The torch cable and two motor leads pass through the middle of a fast hollow drive in the forearm. Something that turns slowly with the forearm must keep them off it.

Take z = 0 at the front of the sleeve's end wall. That wall has a 54.1 mm bore up to z = 14, and a mounting ring lies behind it up to z = 18. The ring is of stainless steel and open toward +y; it is screwed to the wall and welded to the new part. Fast parts surround the space: bore 55.1 mm from z = 116 to 166.5, then 56 mm to z = 288. A plain bearing of 54.2 mm bore supports the rear from z = 289 to 296.5. An edge bush with a 2.5 mm rim goes in at each end, and the front one must not pass z = 0. A rubber edge trim for a 2 mm wall lines the opening for the leads, and takes 1.5 mm off each side of it.

Inside run a 28 mm cable and two 7 mm leads with plugs of 13 × 11 mm. The leads must get out toward +y, between z = 18 and 110, to a hole 42 mm off the axis.

Side load 50 N, fast parts up to 2,920 rpm, 400 robots a year.

The bores around it leave room for 54 mm outside. With a 2 mm wall the bore is 50 mm, which passes the 28 mm cable with the leads and a plug beside it. I use stainless steel 304 tube. It needs no coating that the cable could rub off or that would use up the gap.

That gap is 0.55 mm at the 55.1 mm bore, so the tube must not sag. With 50 N in the middle it bends by about 0.001 mm.

It is sawn to 294 mm. It runs from z = 2.5, which leaves room for the front bush, to the end of the rear bearing at 296.5.

Stock tube can be about 0.3 mm over size, too much for the 54.1 mm bore and the 54.2 mm bearing. Where it is over 54.0 mm, both ends are turned down to that, up to z = 18 and from z = 288. Between them, a straight tube of 54.3 mm still clears the 55.1 mm bore by about 0.3 mm.

For the leads I mill a window 22 mm wide and 72 mm long with 10 mm corner radii, from z = 20.5 to 92.5. It clears the mounting ring, lets a plug through, and ends well before the fast parts. The edges are then broken.

CAD program (CadQuery, mm):

```python
"""Guide tube. Here z = 0 is its front end, which lies at z = 2.5 in the brief."""

import cadquery as cq

FOREARM_LENGTH = 915

HEAD_REAR = -143
SLEEVE_FRONT = 478
NECK_FACE = SLEEVE_FRONT + 4
GUIDE_D = 54
GUIDE_WALL = 2
BELT_COVER_THICK = 5
BUSH_RIM = 2.5
GUIDE_LENGTH = FOREARM_LENGTH + HEAD_REAR + BELT_COVER_THICK + 1.5 - NECK_FACE - BUSH_RIM
GUIDE_WINDOW = (
    cq.Workplane("XY", origin=(0, 21, 54))
    .box(22, 6.5, 72, centered=(True, False, True))
    .edges("|Y")
    .fillet(10)
)

tube = (
    cq.Workplane("XY")
    .circle(GUIDE_D / 2)
    .circle(GUIDE_D / 2 - GUIDE_WALL)
    .extrude(GUIDE_LENGTH)
    .cut(GUIDE_WINDOW)  # the leads of the wrist motors leave here
)

result = tube
```
